- Leads a pipe connection out through the back wall and insulation of a vacuum oven's chamber. Three an oven, 6,000 a year.
- Datum: the wall's outer face, on the stub's axis.
- Wall: stainless 304, 2.5 mm thick, with a 12.2 mm hole.
- Insulation: 36 thick; the hole in its outer layer is 17 across.
- Pipe: copper, 8 x 1 mm, straight as far as 71.5 from the wall, where a bend starts.
- Joint: a brass olive, 5 long, 10.6 across its middle and 8.6 at its ends, with an M14 x 1.5 nut. The nut reaches 8 back over the stub's mouth and 6 beyond it, and must be free for a spanner.
- Inside: vacuum down to 1.3 mbar, air, nitrogen, water and ethanol vapour. No leaks, and no crevices on the chamber's side.
- The wall reaches about 350 °C.

Length comes first. At 54 mm, the nut begins 46 mm from the wall, 10 mm clear of the insulation. A 44 mm stub would bring it against the wool. The nut ends at 60 mm, which leaves 11.5 mm of straight pipe before the bend.

I turn the stub from 304, which welds to the wall. A 12 mm spigot, 2.5 mm long, centres it in the hole and ends flush inside, so the seam can be made on the vacuum side without a crevice. The 16 mm body forms the shoulder that sets the depth.

The mouth has a cone for the olive and a socket of 8.1 mm, 8 mm deep, that holds the pipe straight. Behind it the bore is 6 mm, like the pipe's, so nothing narrows the flow. Thread, cone and socket are cut in one chucking and run true to each other. An 11.8 mm groove gives the threading tool its run-out and leaves 2.9 mm of wall.

CAD program (CadQuery, mm):

```python
"""Pipe stub. Welded into the back wall; takes an 8 mm compression nut, M14 x 1.5, outside the wool. Origin: on the wall's outside"""

import cadquery as cq

WALL = 2.5
UNION = 14
SOCKET = 8
PIPE_D = 8
PIPE_WALL = 1
PIPE_BORE = PIPE_D - 2 * PIPE_WALL
OLIVE_D, OLIVE_END, OLIVE_L = 10.6, 8.6, 5
STUB_D = 16
STUB_L = 54
STUB_SPIGOT = 12
STUB_THREAD = 11


def turned(profile):
    """A round body about z from its half section (radius, z)."""
    return cq.Workplane("XZ").polyline(profile).close().revolve(360, (0, 0, 0), (0, 1, 0))


def union_seat(mouth, length):
    """What is bored out of a compression fitting: cone, pipe socket and passage, down from its mouth."""
    cone = mouth - OLIVE_L / 2
    return turned([(0, mouth), (OLIVE_D / 2, mouth), (OLIVE_END / 2, cone), (PIPE_D / 2 + 0.05, cone - 0.625), (PIPE_D / 2 + 0.05, mouth - SOCKET),
                   (PIPE_BORE / 2, mouth - SOCKET), (PIPE_BORE / 2, mouth - length), (0, mouth - length)])


run_out, root = STUB_L - STUB_THREAD, UNION / 2 - 1.1
stub = turned([(0, -WALL), (STUB_SPIGOT / 2, -WALL), (STUB_SPIGOT / 2, 0), (STUB_D / 2, 0), (STUB_D / 2, run_out - 3.15), (root, run_out - 3.15), (root, run_out),
               (UNION / 2, run_out), (UNION / 2, STUB_L - 1), (UNION / 2 - 1, STUB_L), (0, STUB_L)])

result = stub.cut(union_seat(STUB_L, STUB_L + WALL))
```
